Cooling water for the saw blade runs down an upright stainless pipe, 18 outside, beside the head's sheet-metal cover. Two holders keep it there, 485 apart; that's 120 a year. The fitter must be able to free the pipe by hand, without tools, and slide it out upward. Its lower end is 839 below the top of the upper holder. The valve on its upper end is 42 across, and about 380 above that lies the motor of the lift's power pack, 240 across, with its axis 130 out from the cover's outer face.

The pipe's axis stands 25 off the cover's outer face. The cover is 2 mm sheet with two 6.6 holes at each holder, on one level, 17 to either side of the pipe's axis. M6 x 12 screws come through from inside. The hand knob we stock has an M8 stud, 20 long, and is turned from the front, parallel to the cover. Pipe, valve and hose weigh about 2 kg together, and they shake with the saw. Expect spray.

A sawn block holds the pipe with drilling alone: S235 bar 50 x 50, cut 40 long and painted. With the bore in its middle, the 50 section puts the pipe's axis 25 off the cover.

The bore is 18.5, so the 18 pipe slides freely. From the front an M8 thread runs into the bore, and the knob's stud presses on the pipe. The stud is 20 long and the wall in front of the pipe is about 16, so the knob bears before it bottoms.

Two M6 threads, 12 deep, face the cover. The screws put 10 into them. They lie 17 from the axis, outside the bore and clear of the knob's thread.

With 40 of height, each block guides the pipe over more than twice its diameter.

The way out upward is blocked as drawn: the pipe must rise 839 to leave the upper block, and its valve meets the motor after about 380. Before the blocks are made, the power pack must move 45 outward, and the plate under it must grow as much. The motor's near side is then 55 off the cover's face and the valve's far side 46, so the valve passes with 9 to spare.

The model, in CadQuery:

```python
"""Pipe clamp."""

import cadquery as cq

PIPE_D = 18
PIPE_CLAMP = (50, 50, 40)
PIPE_CLAMP_SCREWS = (-17, 17)

w, depth, h = PIPE_CLAMP

front_hole = cq.Workplane("XZ", origin=(0, -depth / 2, 0)).circle(8 / 2).extrude(-depth / 2)
screw_holes = (
    cq.Workplane("YZ", origin=(-w / 2, 0, 0))
    .pushPoints([(y, 0) for y in PIPE_CLAMP_SCREWS])
    .circle(6 / 2)
    .extrude(12)
)

clamp = (
    cq.Workplane("XY")
    .box(w, depth, h)
    .faces(">Z")
    .workplane()
    .hole(PIPE_D + 0.5)
    .cut(front_hole)
    .cut(screw_holes)
)

result = clamp
```
